Two of these close on each other to form the swinging body of a magnetic tube rack. There is money for one set of tooling.

- Datum: the pivot axis, lengthwise through the joint, at mid-length.
- Two upright tubes, 29.3 across, 102 from tip to cap; cone 15 high, from 28 to a 5 mm tip. 90 degrees of wall stays in view.
- Magnet stacks 80 high and 15 wide beside the tubes, within about 2 of them: 13 thick outside, 21 between.
- A grommet round each tube: neck 32, groove 2.5, bead 34.5, rim 3 high under the cap.
- Each end: a 15 mm flange bears 75.9 out. A 7.95 spigot with 6.3 flats reaches in to 72.9 and must turn with the body.
- Inside, round an M3 screw: a sliding nut 12 x 12 x 5, outer face at 66, stopped at 67; a spring 5.2 across, from 66 to 71.
- 100 N down on top; ethanol wipes; 4 to 80 °C.
- 4,000 a year.

One mould must serve both halves, so each has hollow pins at one end and sockets at the other, and mates with its own copy turned round. It is injection moulded in ABS, which can be solvent-cemented, and then painted. Wells, grommet holes and pivot sockets all lie across the joint, so a plain two-plate mould forms them without side cores.

Outer walls are 2.5 mm and ribs 1.4, thin enough to limit sink marks. A 1.4 wall between the 29.9 well and the magnet pocket, with 0.3 of play, puts the magnets 2.0 from the tube. The face swells to 22 from the joint over each well, which clears the grommet's bead by 2.25 inside the wall, and falls to 15.5 at the ends.

A conical seat 2 deep stops and centres the tube's tip, over a 5 mm drain. Windows 23.5 wide show 107 degrees of the tube. At each end a 1.5 web backs the spring, and a socket with flats 6.5 apart keys the spigot.

The model, in CadQuery:

```python
"""Housing half."""

import math
import cadquery as cq

ENDS = (-1, 1)
LENGTH, HEIGHT, CORNER_R, EDGE_R = 150, 102, 5, 1.2
END_DEPTH, CREST_R, BLEND_R = 15.5, 22, 30  # from the seam: the flat ends, the swell round each tube, the hollow beside it
WELL_W, WELL_R, FLOOR_T = 29.9, 6, 5
WINDOW_W, WINDOW_H, WINDOW_R, WINDOW_EDGE_R, SILL = 23.5, 93.5, 6, 0.8, 0.4
SEAT_DEPTH = 2  # the tube's cone stands in the floor's hole, which centres it, stops it and drains the well
RELIEF_W = 23  # cores out the floor from below
RECESS_W = 39  # at the head of each well, clears the grommet's bead
WALL, ROOM_R, DRAFT, RIB, RIB_DRAFT = 2.5, 0.8, 1, 1.4, 0.5
PIN_X, PIN_Y, PIN_D, PIN_L = 65.5, 40, 7, 4
INSIDE_L, INSIDE_H, FLOOR_Y = LENGTH - 2 * WALL, HEIGHT - 2 * WALL, FLOOR_T - HEIGHT / 2
MAGNET_L, MAGNET_W, MAGNET_T, BLOCKS = 40, 15, 8, 2
BACKING_T, SEATS = 5, 4
POCKET_PLAY, END_PLAY, GLUE_LINE = 0.3, 0.4, 0.2  # a side: beside, at the ends of and under a stack
COLUMN_L = BLOCKS * MAGNET_L
POCKET_H = COLUMN_L + 2 * END_PLAY
POLE_X = WELL_W / 2 + RIB + POCKET_PLAY  # from a tube's axis to the magnets
WELL_PITCH = 2 * (POLE_X + MAGNET_T) + BACKING_T
WELLS = [way * WELL_PITCH / 2 for way in ENDS]
BACKING_X = WELL_PITCH / 2 + POLE_X + MAGNET_T + BACKING_T / 2
CENTRE_POCKET, POCKET_START = (WELL_PITCH / 2 + way * (WELL_W / 2 + RIB) for way in ENDS)
POCKET_END = BACKING_X + BACKING_T / 2 + POCKET_PLAY
ARM_T = 4.5
SCREW_HOLE = 3.2
NUT_W = 12
NUT_PLAY = 0.3
SPRING_D = 5.2
SPRING_L = 5
TAKE_UP = 1  # two more turns land the nut plate on its stop, before the spring is solid, and lock the pivot
PLAIN_D = 10
FLANGE_D = 15
FLANGE_T = 1
SPIGOT_D = 7.95
KEY_AF = 6.5
FIT = 0.2
END_GAP = 0.4
WEB_T, END_PAD, PAD = 1.5, 0.9, 0.2  # the spring's seat; flat pads on the drafted housing and on the arm that carries it at each end
WEB_X = INSIDE_L / 2 - WEB_T
NUT_X = WEB_X - SPRING_L
FLANGE_X = LENGTH / 2 + END_PAD
PAD_X = FLANGE_X + FLANGE_T
ARM_X = PAD_X + PAD + ARM_T
BOSS_X = ARM_X + PAD
BUSH_L = BOSS_X - INSIDE_L / 2 - END_GAP
NECK_D = 32
TUBE_LOW_D = 28
CONE_H = 15
TIP_D = 5
SEAT_D = TIP_D + (TUBE_LOW_D - TIP_D) * SEAT_DEPTH / CONE_H
TOP = CREST_R + 1  # clear of the wavy face


def drafted(xs, width, y0, y1, z, angle, radius=0):
    """Blocks centred on each x, raised from z to the top, their sides leaning in by the angle."""
    depth = TOP - z
    grown = max(0, -depth * math.tan(math.radians(angle)))
    outline = cq.Sketch().rect(width + 2 * grown, y1 - y0 + 2 * grown)
    if radius:
        outline = outline.vertices().fillet(radius + grown)
    # blocks that widen upward are drawn at the top and taper down
    if angle > 0:
        plane, side = cq.Workplane("XY", origin=(0, 0, z)), 1
    else:
        plane, side = cq.Workplane("back", origin=(0, 0, TOP)), -1
    points = [(side * x, (y0 + y1) / 2) for x in xs]
    return plane.pushPoints(points).placeSketch(outline).extrude(depth, taper=abs(angle))


def rib(xs, width, y0, y1, tip=0, radius=0):
    """Ribs that thicken from the tip to the root."""
    return drafted(xs, width, y0, y1, tip, -RIB_DRAFT, radius)


def hollow(xs, width, y0, y1, radius=0):
    """Spaces between ribs, which narrow toward the root."""
    return drafted(xs, width, y0, y1, 0, RIB_DRAFT, radius)


def drafted_tube(outer_r, inner_r, tip):
    """A round, hollow rib on the z axis."""
    grown = (TOP - tip) * math.tan(math.radians(RIB_DRAFT))
    return (
        cq.Workplane("XZ")
        .polyline([(inner_r, tip), (outer_r, tip), (outer_r + grown, TOP), (inner_r - grown, TOP)])
        .close()
        .revolve(360, (0, 0), (0, 1))
    )


def swell(inset=0):
    """All that lies behind the wavy face, or behind a surface inset from it."""
    angle = math.acos((END_DEPTH + BLEND_R) / (CREST_R + BLEND_R))
    crest, blend, flat = CREST_R - inset, BLEND_R + inset, END_DEPTH - inset
    run, dx, dz = (crest + blend) * math.sin(angle), crest * math.sin(angle), crest * math.cos(angle)
    mid_x = run - blend * math.sin(angle / 2)
    mid_z = flat + blend * (1 - math.cos(angle / 2))
    profile = cq.Workplane("XZ").moveTo(-LENGTH, -flat).lineTo(-LENGTH, flat)
    for x in WELLS:
        profile = (
            profile.lineTo(x - run, flat)
            .threePointArc((x - mid_x, mid_z), (x - dx, dz))
            .threePointArc((x, crest), (x + dx, dz))
            .threePointArc((x + mid_x, mid_z), (x + run, flat))
        )
    return profile.lineTo(LENGTH, flat).lineTo(LENGTH, -flat).close().extrude(HEIGHT, both=True)


def on_rim(edge):
    """Whether an edge runs round the outside of the wavy face."""
    centre = edge.Center()
    return centre.z > END_DEPTH - WALL - 1 and (abs(centre.x) > BACKING_X or abs(centre.y) > HEIGHT / 4)


def housing_body():
    """The outside of a half, with its windows sunk in. The seam is z = 0, and the tubes stand along y."""
    window_y0 = FLOOR_Y + SILL
    window_y1 = window_y0 + WINDOW_H
    body = drafted([0], LENGTH, -HEIGHT / 2, HEIGHT / 2, 0, DRAFT, CORNER_R).intersect(swell())
    body = body.edges().filter(on_rim).fillet(EDGE_R)
    body = body.cut(drafted(WELLS, WINDOW_W, window_y0, window_y1, END_DEPTH - WALL, -DRAFT, WINDOW_R))
    window_rims = cq.selectors.BoxSelector(
        (-LENGTH, window_y0 - WINDOW_EDGE_R, END_DEPTH + 1),
        (LENGTH, window_y1 + WINDOW_EDGE_R, TOP),
        boundingbox=True,
    )
    body = body.edges(window_rims).fillet(WINDOW_EDGE_R)
    pads = (  # pads that rub on the plain bushes' flanges
        cq.Workplane("YZ")
        .moveTo(-FLANGE_D / 2, 0)
        .threePointArc((0, FLANGE_D / 2), (FLANGE_D / 2, 0))
        .close()
        .extrude(FLANGE_X, both=True)
    )
    return body.union(pads)


def housing_room():
    """The hollow of a half, without its ribs."""
    room = drafted([0], INSIDE_L, -INSIDE_H / 2, INSIDE_H / 2, 0, DRAFT, CORNER_R - WALL).intersect(swell(WALL))
    return room.edges().filter(on_rim).fillet(ROOM_R)


def housing_ribs():
    """The wells' walls, and all else that stands inside a half."""
    ledge, nut_back, nut_stop, cradle_end = POCKET_H / 2 + RIB, POCKET_END + RIB, NUT_X + TAKE_UP, INSIDE_L / 2 + RIB
    rooms = ((nut_back, nut_stop, NUT_W + NUT_PLAY), (nut_stop, WEB_X, SPRING_D + NUT_PLAY))

    def at_ends(x0, x1):
        return [way * (x0 + x1) / 2 for way in ENDS]

    # frame round the magnets
    ribs = rib([0], 2 * nut_back, -ledge, ledge)
    ribs = ribs.cut(hollow([0], 2 * POCKET_END, -POCKET_H / 2, POCKET_H / 2))

    # plinths under the wells
    plinth_y = -(HEIGHT - WALL) / 2
    ribs = ribs.union(rib(WELLS, RELIEF_W + 2 * RIB, plinth_y, plinth_y + FLOOR_T))

    # wells: rounded foot, straight sides, recess at the head
    foot_y = FLOOR_Y - RIB
    ribs = (
        ribs.union(rib(WELLS, WELL_W + 2 * RIB, foot_y, foot_y + HEIGHT / 2, radius=WELL_R + RIB))
        .union(rib(WELLS, WELL_W + 2 * RIB, -HEIGHT / 4, ledge))
        .union(rib(WELLS, RECESS_W + 2 * RIB, ledge - RIB, INSIDE_H / 2 + RIB))
        .cut(hollow(WELLS, WELL_W, FLOOR_Y, FLOOR_Y + HEIGHT / 2, WELL_R))
        .cut(hollow(WELLS, WELL_W, -HEIGHT / 4, ledge + RIB))
        .cut(hollow(WELLS, RECESS_W, ledge, HEIGHT))
    )

    # webs behind the pivots' sockets
    ribs = ribs.union(rib(at_ends(WEB_X, cradle_end), cradle_end - WEB_X, -NUT_W / 2, NUT_W / 2))

    # cradles for nut plate and spring
    for x0, x1, width in rooms:
        ribs = ribs.union(rib(at_ends(x0, x1), x1 - x0 + 2 * RIB, -width / 2 - RIB, width / 2 + RIB))
    for x0, x1, width in rooms:
        if x0 == nut_stop:
            x0 -= RIB  # the spring's room opens into the nut plate's
        ribs = ribs.cut(hollow(at_ends(x0, x1), x1 - x0, -width / 2, width / 2))

    socket = drafted_tube(PIN_D / 2 + RIB, PIN_D / 2, 0)  # sockets for the other half's pins
    pin = drafted_tube((PIN_D - FIT) / 2, PIN_D / 2 - RIB, -PIN_L)  # hollow, to leave no sink mark
    for y in (-PIN_Y, PIN_Y):
        ribs = ribs.union(socket.translate((-PIN_X, y, 0))).union(pin.translate((PIN_X, y, 0)))

    # magnet seats
    seat_z = MAGNET_W / 2 + GLUE_LINE
    for i in range(SEATS):
        y = (i - (SEATS - 1) / 2) * COLUMN_L / SEATS
        ribs = ribs.union(rib([0], 2 * CENTRE_POCKET + RIB, y - RIB / 2, y + RIB / 2, seat_z))
        ribs = ribs.union(
            rib(at_ends(POCKET_START, POCKET_END), POCKET_END - POCKET_START + RIB, y - RIB / 2, y + RIB / 2, seat_z)
        )

    # runners under nut plate and spring
    for x0, x1, width in rooms:
        ribs = ribs.union(rib(at_ends(x0, x1 + RIB / 2), x1 - x0 + RIB / 2, -RIB / 2, RIB / 2, width / 2))

    return ribs.intersect(swell(WALL / 2))


def make_housing_half():
    # under the wells' floors
    relief_h = FLOOR_T - WALL
    reliefs = drafted(
        WELLS, RELIEF_W, -HEIGHT / 2 - relief_h, -HEIGHT / 2 + relief_h, 0, DRAFT, ROOM_R
    ).intersect(swell(WALL))
    half = housing_body().cut(housing_room()).union(housing_ribs()).cut(reliefs)

    # holes for the grommets
    half = half.cut(
        cq.Workplane("XZ", origin=(0, (HEIGHT - WALL) / 2, 0))
        .pushPoints([(x, 0) for x in WELLS])
        .circle(NECK_D / 2)
        .extrude(WALL, both=True)
    )

    # seats for the tubes' cones
    seat = (
        cq.Workplane("XY")
        .polyline(
            [
                (0, -FLOOR_T),
                (TIP_D / 2, -FLOOR_T),
                (TIP_D / 2, -SEAT_DEPTH),
                (SEAT_D / 2, 0),
                (SEAT_D / 2, FLOOR_T),
                (0, FLOOR_T),
            ]
        )
        .close()
        .revolve(360, (0, 0), (0, 1))
    )
    for x in WELLS:
        half = half.cut(seat.translate((x, FLOOR_Y, 0)))

    for way in ENDS:
        socket = (  # keyed sockets for the pivot bushes
            cq.Workplane("YZ", origin=(way * INSIDE_L / 2, 0, 0))
            .circle((SPIGOT_D + FIT) / 2)
            .extrude(way * BUSH_L)
            .intersect(cq.Workplane("XY").box(2 * LENGTH, PLAIN_D, KEY_AF))
        )
        screw = (  # holes for the screws
            cq.Workplane("YZ", origin=(way * NUT_X, 0, 0))
            .circle((SCREW_HOLE + FIT) / 2)
            .extrude(way * BUSH_L)
        )
        half = half.cut(socket).cut(screw)
    return half


result = make_housing_half()
```
